Grip decides a sumo bout, and this tread is what grips. It surrounds an aluminium hub, 27 in diameter and 20 long. Distances are from the hub's inner end.

1. The rim has two grooves, 3 wide and 0.8 deep, centred at 4 and 9. It also has six keyseats, 5 wide and 1.5 deep, centred at 15, cut with an 8 mm cutter whose axis lies parallel to the hub's.
2. The rolling diameter is 33, since it sets the axle height.
3. Nothing may stand out past the hub's ends.
4. A hex key must reach an M4 set screw radially at 15, through a 4.2 mm hole in the hub, midway between two keyseats.
5. Rated torque is 0.12 N m in either direction, with hard reversals that peak at 0.38 N m.
6. It runs on a smooth indoor ring, and users wipe dust off it between bouts.
7. 2,000 a year are needed.

Soft silicone grips a smooth ring and can be wiped clean. A stretched-on ring could creep round the rim at each reversal, so the tyre is pressed and cured directly on the primed hub.

The rubber fills the hub's grooves, which stop it walking off, and the six keyseats, which take the torque. At the peak of 0.38 N m the pull at the rim is 0.38 / 0.0135 = 28 N, or 4.7 N for each key even without the bond.

The tread is 3 mm thick and plain, for the largest contact. It is 19.4 wide and stops 0.3 short of each hub end, at the hub's chamfers, so it stays inside the wheel's width. The outer edges have a 0.8 radius. A side pin in the mould keeps the 4.2 mm key hole open through the tread.

The part in build123d (millimetres):

```python
"""Tyre. Origin: the middle of the hub's inner end; z runs toward the outer end, and the key hole lies along +x."""

from build123d import *

WHEEL_D, WHEEL_W, TYRE_EDGE_R = 33, 20, 0.8
HUB_D, HUB_CHAMFER = 27, 0.3
GROOVE_W, GROOVE_DEPTH, GROOVE_ZS = 3, 0.8, (4, 9)  # hold the tyre along the axis
NOTCHES, NOTCH_D, NOTCH_W, NOTCH_DEPTH = 6, 8, 5, 1.5  # keyseats round the rim, which the tyre fills: they carry the torque
SET_SCREW_Z = 15
KEY_HOLE_D = 4.2
NOTCH_CIRCLE = HUB_D + NOTCH_D - 2 * NOTCH_DEPTH

with BuildPart() as tyre:
    with BuildSketch(Plane.XZ) as section:
        with Locations((HUB_D / 2, HUB_CHAMFER)):
            Rectangle((WHEEL_D - HUB_D) / 2, WHEEL_W - 2 * HUB_CHAMFER, align=Align.MIN)
        fillet(section.vertices().group_by(Axis.X)[-1], TYRE_EDGE_R)
        with Locations(*[(HUB_D / 2, z) for z in GROOVE_ZS]):
            Rectangle(2 * GROOVE_DEPTH, GROOVE_W)
    revolve(axis=Axis.Z)
    with BuildSketch(Plane.XY.offset(SET_SCREW_Z)):
        with PolarLocations(NOTCH_CIRCLE / 2, NOTCHES, 180 / NOTCHES):
            Circle(NOTCH_D / 2)
        Circle((HUB_D + WHEEL_D) / 4, mode=Mode.INTERSECT)
    extrude(amount=NOTCH_W / 2, both=True)
    with BuildSketch(Plane.YZ):
        with Locations((0, SET_SCREW_Z)):
            Circle(KEY_HOLE_D / 2)
    extrude(amount=WHEEL_D, mode=Mode.SUBTRACT)

result = tyre.part
```
